Each drive wheel of a guided vehicle hangs on a swinging arm and is pressed to the floor by a coil spring. We need the piece that holds the spring at either end, the same for top and bottom.

- Spring: 110 outside, 12 wire, so 86 inside.
- Datum: the seat's back. The spring's end stands 10 from it.
- Top seat: its back lies on the flat underside of a steel deck.
- Bottom seat: its back lies on the flat edge of a steel plate 25 thick, centred on it.
- Between the two spring ends: 140 at rest, 114 with the wheel raised, 166 with it dropped.
- Force: 3.1 kN at rest, 4.3 kN at most. The bottom seat tilts 3.6° either way.

It works under the vehicle, in dust. Both neighbours are weldable structural steel. We need 24 a year.

The seat has to carry 4.3 kN and keep the spring from creeping sideways while one end tilts. Both neighbours are weldable steel, so I take S355 and weld the seat on; there is no screw to work loose under the vehicle. It is round and needed in small numbers, so it is turned.

A flange of 114 × 10 supports the whole 110 coil and sets the spring's end at the required height. A spigot of 84 stands 15 above it, inside the 86 bore. That leaves 1 mm all round, so the coil slips on easily and stays centred. A 2 mm chamfer leads the spring on.

On the 25 mm plate edge most of the flange overhangs. The spigot stiffens it: the coil presses at a radius of 49, only 7 outside the spigot's edge. With the spring at its shortest, the two spigots take 30 of the 114 and stay well apart.

The part in FreeCAD (millimetres):

```python
"""Spring seat."""

import FreeCAD as App
import Part
from FreeCAD import Vector


def turned(profile):
    """Revolves a half section (radius, height)."""
    points = [Vector(radius, 0, height) for radius, height in profile]
    face = Part.Face(Part.makePolygon(points + points[:1]))
    return face.revolve(Vector(0, 0, 0), Vector(0, 0, 1), 360)


SPRING_SEAT = [(0, 0), (56, 0), (57, 1), (57, 10), (42, 10), (42, 23), (40, 25), (0, 25)]

result = turned(SPRING_SEAT)
Part.show(result)
```
